This arm swings over a sextant's fixed arc, carrying a mirror at the pivot and a reading plate at the far end. Datum: pivot axis, centreline, underside.

1. The underside runs 0.05 mm above the arc, R160 to 174.
2. Pivot flange below: 5.98 mm pilot; three M2 holes on R6.5 at 90°, 210°, 330°.
3. Mirror bracket above: M2.5 screws at (13.7, 8.0) and (−14.3, 7.0); foot within R22.
4. Reading plate: R166 to 170.45, ±5.08°; the scale shows from R163.5.
5. Sliding block: R172.04 to 188.46, ±3.5°, moving 1.5° each way. Its cover has M2 holes at R175, ±6.5°, and R185, +6.5°.
6. Swivel post from below: R185, −6.5°; 60° cone, 3 mm pin.
7. Magnifier post above: 85.5 mm out, 16.5 mm base, M3 hole.
8. Swing: at least 52° between posts of 8.5 mm at R65 and 9.4 mm at R56.5, 85° apart.
9. Load: 20 N along the arc at R174, also against a post.
10. Salt spray; 200 a year.

With 0.05 mm under it, the arm must be flat and stiff against bending toward the arc. I cast it in brass in sand, mill it to 2.5 mm and paint it black, with the fits and the foot's underside masked.

A rib 3 mm wide and 3 mm high runs along the shank and raises its bending stiffness more than three times. It breaks only where the magnifier post sits. The shank tapers from 22 to 15 mm, which allows 57.7° between the posts. Pushed against the nearer post, it carries 20 × 120 = 2,400 N mm on a section 20 mm wide: 14 MPa.

The foot spans 15° of arc. One window shows the scale and holds the reading plate; a second, ±5°, gives the block its travel. Both have 1.6 mm corners for the cutter. Cover and magnifier screws are countersunk from below; a raised head at R175 would rub on the arc. A 60° cone seats the swivel post.

The model, in OpenSCAD:

```openscad
// Index arm.

$fn = 96;

GAP = 0.05;
CORNER = 1.6;  // inside corners that a mill leaves
HEAD_HIGH_2 = 1.2;  // countersunk heads, DIN 963
HEAD_HIGH_3 = 1.65;
CLEAR_2 = 2.2;  // clearance holes, ISO 273
CLEAR_3 = 3.2;
SINK_2 = 2 + 2 * (HEAD_HIGH_2 + GAP);  // the heads lie just under the face
SINK_3 = 3 + 2 * (HEAD_HIGH_3 + GAP);
RIB_W = 3;
RIB_H = 3;
DRAFT = 2;
CENTRE_PILOT = 6;
CENTRE_PCR = 6.5;
ARM_T = 2.5;
HEAD_R = 23.5;
SHANK = [[20, 11], [144.5, 7.5]];
FOOT_IN = 155.5;
FOOT_OUT = 191;
FOOT_HALF = 7.5;
ARM_RIB = [26, 33, 147.5, 150.5];  // where it starts, is full height, begins to fall, and ends
WINDOW_IN = 161.5;
WINDOW_OUT = 170.5;
WINDOW_HALF = 5.1;
COVER_SCREW_R = 175;
COVER_ANGLE = 6.5;
SLOT_IN = 172;
SLOT_OUT = 188.5;
BLOCK_HALF = 3.5;
FINE = 1.5;  // degrees of arm each way
TANGENT_R = 185;
SWIVEL_PIN = 4;
SEAT_D = 5.2;  // the swivel post turns in a cone seat, which leaves it no shake
SEAT_ANGLE = 60;
MIRROR_SKEW = 2;
INDEX_PULL = [[-14, -7.5], [14, -7.5]];
POST_X = 85.5;
POST_D = 16.5;

ARC_STEPS = 32;
eps = 0.01;

function polar(r, angle) = [r * cos(angle), r * sin(angle)];

function arc(r, from, to) =
    [for (i = [0:ARC_STEPS]) polar(r, from + (to - from) * i / ARC_STEPS)];

// the arc from a to b that bulges to the left of the way there
function radius_arc(a, b, r) =
    let (
        chord = b - a,
        left = [-chord[1], chord[0]] / norm(chord),
        centre = (a + b) / 2 - left * sqrt(r * r - chord * chord / 4),
        from = a - centre,
        to = b - centre
    )
    [for (p = arc(r, atan2(from[1], from[0]), atan2(to[1], to[0]))) centre + p];

CENTRE_SCREWS = [for (a = [90, 210, 330]) polar(CENTRE_PCR, a)];
COVER_SCREWS = [
    polar(COVER_SCREW_R, COVER_ANGLE),
    polar(COVER_SCREW_R, -COVER_ANGLE),
    polar(TANGENT_R, COVER_ANGLE)
];
BEARING = polar(TANGENT_R, -COVER_ANGLE);

module sector(inner, outer, half) {
    polygon(concat(arc(outer, -half, half), arc(inner, half, -half)));
}

module rounded_sector(inner, outer, half) {
    offset(r = CORNER) offset(delta = -CORNER) sector(inner, outer, half);
}

module arm_plate() {
    // the inside corners at both ends of the shank
    offset(r = -CORNER) offset(delta = CORNER) {
        for (m = [0, 1])
            mirror([0, m, 0])
                polygon(concat(
                    [
                        [0, 0],
                        [FOOT_IN + 2, 0],
                        polar(FOOT_IN + 2, FOOT_HALF),
                        polar(FOOT_IN, FOOT_HALF)
                    ],
                    radius_arc([154, 17.5], [145, 9], 9.5),
                    [SHANK[1], SHANK[0]]
                ));
        sector(FOOT_IN + 1, FOOT_OUT, FOOT_HALF);
        circle(r = HEAD_R, $fn = 192);
    }
}

// a bar along x that narrows upwards on all four sides
module drafted_bar(from, to) {
    length = to - from;
    high = RIB_H + 2 * eps;
    narrowing = 2 * high * tan(DRAFT);
    translate([(from + to) / 2, 0, ARM_T - eps])
        linear_extrude(high, scale = [1 - narrowing / length, 1 - narrowing / RIB_W])
            square([length, RIB_W], center = true);
}

module arm_rib() {
    start = ARM_RIB[0];
    rise = ARM_RIB[1];
    fall = ARM_RIB[2];
    end = ARM_RIB[3];
    post_gap = POST_D + 0.4;
    gap_in = POST_X - post_gap / 2;
    gap_out = POST_X + post_gap / 2;
    intersection() {
        union() {
            drafted_bar(start, gap_in);
            drafted_bar(gap_out, end);
        }
        rotate([90, 0, 0])
            linear_extrude(2 * RIB_W, center = true)
                polygon([
                    [start, 0], [end, 0], [end, ARM_T + 1],
                    [fall, ARM_T + RIB_H], [rise, ARM_T + RIB_H], [start, ARM_T + 1]
                ]);
    }
}

module index_pull() {
    rotate(180 + MIRROR_SKEW)
        for (p = INDEX_PULL)
            translate(p) circle(d = 2.5);
}

// countersunk from the underside
module csk_hole(d, sink, angle) {
    slope = tan(angle / 2);
    translate([0, 0, -eps]) {
        cylinder(d = d, h = ARM_T + 2 * eps);
        cylinder(r1 = sink / 2 + eps * slope, r2 = 0, h = sink / 2 / slope + eps);
    }
}

module arm() {
    difference() {
        union() {
            linear_extrude(ARM_T)
                difference() {
                    arm_plate();
                    rounded_sector(WINDOW_IN, WINDOW_OUT, WINDOW_HALF);
                    rounded_sector(SLOT_IN, SLOT_OUT, BLOCK_HALF + FINE);
                    index_pull();
                    circle(d = CENTRE_PILOT);
                }
            arm_rib();
        }
        for (p = CENTRE_SCREWS)
            translate([p[0], p[1], ARM_T])
                mirror([0, 0, 1])
                    csk_hole(CLEAR_2, SINK_2, 90);
        translate(BEARING) csk_hole(SWIVEL_PIN, SEAT_D, SEAT_ANGLE);
        for (p = COVER_SCREWS)
            translate(p) csk_hole(CLEAR_2, SINK_2, 90);
        translate([POST_X, 0, 0]) csk_hole(CLEAR_3, SINK_3, 90);
    }
}

arm();
```
